Two upright posts hold up the rear of an electric cart's roof, one on each side; 30,000 are needed a year. Heights count from the rear deck.

Below, the post stands against the inner face of an upright steel plate and is held by M8 bolts at 104 and 304. The plate's foot and its bend fill the corner up to 8. Above, an M8 bolt at 1,050 passes sideways through the roof's edge, a 25 mm square bar against the post's outer face, and the post; the ceiling is 35 mm over that bolt. Riders who pull at the roof load the top of each post with 100 N in any level direction, and the roof shouldn't visibly sway. The posts stand in sun and rain.

A straight post with three bolts needs no more than a length of square tube, whose flat sides lie snugly against plate and bar. I take 25 × 25 × 2 mild steel, sawn, drilled and powder coated.

The post is held up to 304 and pulled at 1,050, so 100 N × 746 mm = 75 N m acts at the upper plate bolt. With the bolt's holes taken off, some 770 mm³ remain there against a pull square to the plate, which makes 97 MPa. A slanting pull bends the post both ways at once and makes some 109, against a yield of 235. Stiffness decides: the top moves about 5 mm.

An M8 bolt would squeeze a 2 mm wall flat. At each bolt the outer wall is therefore opened to 11.3 and the inner one only to 9. A steel sleeve goes in from outside, stands on the inner wall and takes the clamping force. The sleeve measures 10.9, and a powder coat of some 0.08 on each side narrows the hole to 11.14. A hole of 11 would shrink to 10.84, and the sleeve would jam.

The tube starts at 12, clear of the plate's bend, and ends 14 above the top bolt, well under the ceiling.

The model, in build123d:

```python
"""Rear post. z counts from the ground, with the rear deck at DECK_Z; +x points to the outer face."""

import math
from build123d import *

X, Y, Z = Vector(1, 0, 0), Vector(0, 1, 0), Vector(0, 0, 1)
CUT = Mode.SUBTRACT
SLEEVE_D = 11
COAT_ROOM = 0.3  # a sleeve's hole is drilled this much wider, for the powder coat
DECK_Z = 716
ROOF_AT = (0, 1385, 1738)
ROOF_TILT = 1.8
TUBE = 25
TUBE_WALL = 2


def top(z=0):
    return Plane.XY.offset(z)


def place(at=(0, 0, 0), z=Z, x=None):
    """A position whose z axis points along z."""
    z = Vector(z).normalized()
    x = Vector(x) if x is not None else Y if abs(z.X) > 0.9 else X
    return Location(Plane(Vector(at), x - z * x.dot(z), z))


def oblong(u0, u1, v0, v1, r=0):
    return [(u0, v0, r), (u1, v0, r), (u1, v1, r), (u0, v1, r)]


def profile(corners, plane=Plane.XY, inset=0):
    """A sketch through corners (u, v, radius), drawn in by inset."""
    points = [Vector(*c[:2]) for c in corners]
    if sum(a.cross(b).Z for a, b in zip(points, points[1:] + points[:1])) < 0:
        corners, points = corners[::-1], points[::-1]
    ends, edges = [], []
    for k, p in enumerate(points):
        a, b = (p - points[k - 1]).normalized(), (points[(k + 1) % len(points)] - p).normalized()
        turn = math.atan2(a.cross(b).Z, a.dot(b))
        p += Z.cross(a + b) * (inset / (1 + a.dot(b)))
        r = corners[k][2] if len(corners[k]) > 2 else 0
        r = max(r - inset * math.copysign(1, turn), 1) if r else 0
        run = r * math.tan(abs(turn) / 2)
        ends.append((p - a * run, p + b * run, a))
    for (start, end, way), after in zip(ends, ends[1:] + ends[:1]):
        if (end - start).length > 1e-6:
            edges.append(Edge.make_tangent_arc(start, way, end))
        if (after[0] - end).length > 1e-6:
            edges.append(Edge.make_line(end, after[0]))
    return plane * Face(Wire(edges))


def rod(d, at, along, length, draft=0):
    """A cylinder from at; with draft, a cone that narrows along its way."""
    plane = Plane(place(at, along))
    return Solid.make_cone(d / 2, d / 2 - length * math.tan(math.radians(draft)), length, plane) if draft else Solid.make_cylinder(d / 2, length, plane)


def holes(d, points, along, depth):
    """Cuts a hole from each point in the piece being built."""
    add([rod(d, p, along, depth) for p in points], mode=CUT)


ROOF = Pos(ROOF_AT) * Rot(ROOF_TILT, 0, 0)
ROOF_BAR_Y = (-834, 280)
ROOF_BAR_Z = 22
ROOF_BOLT_Y = (-80, 80)


def square_tube(plane, w=TUBE, h=TUBE, wall=TUBE_WALL, r=3):
    outline = oblong(-w / 2, w / 2, -h / 2, h / 2, r)
    return profile(outline, plane) - profile(outline, plane, wall)


def sleeve_holes(centres, way=X):
    """Bolt holes through the square tube being built, opened for a sleeve in the wall toward way."""
    holes(9, centres, -way, TUBE)
    holes(SLEEVE_D + COAT_ROOM, centres, way, TUBE)


def on_roof(y):
    return (ROOF * Pos(0, y, ROOF_BAR_Z)).position


STRUT_TOP_BOLT, POST_TOP_BOLT = (on_roof(y + ROOF_BOLT_Y[0]) for y in ROOF_BAR_Y)
POST_BOLT_Z = (820, 1020)
POST_FOOT_Z = DECK_Z + 12

with BuildPart() as post:
    extrude(square_tube(top(POST_FOOT_Z)), POST_TOP_BOLT.Z + 14 - POST_FOOT_Z)
    sleeve_holes([(0, 0, z) for z in (*POST_BOLT_Z, POST_TOP_BOLT.Z)])

result = post.part
```
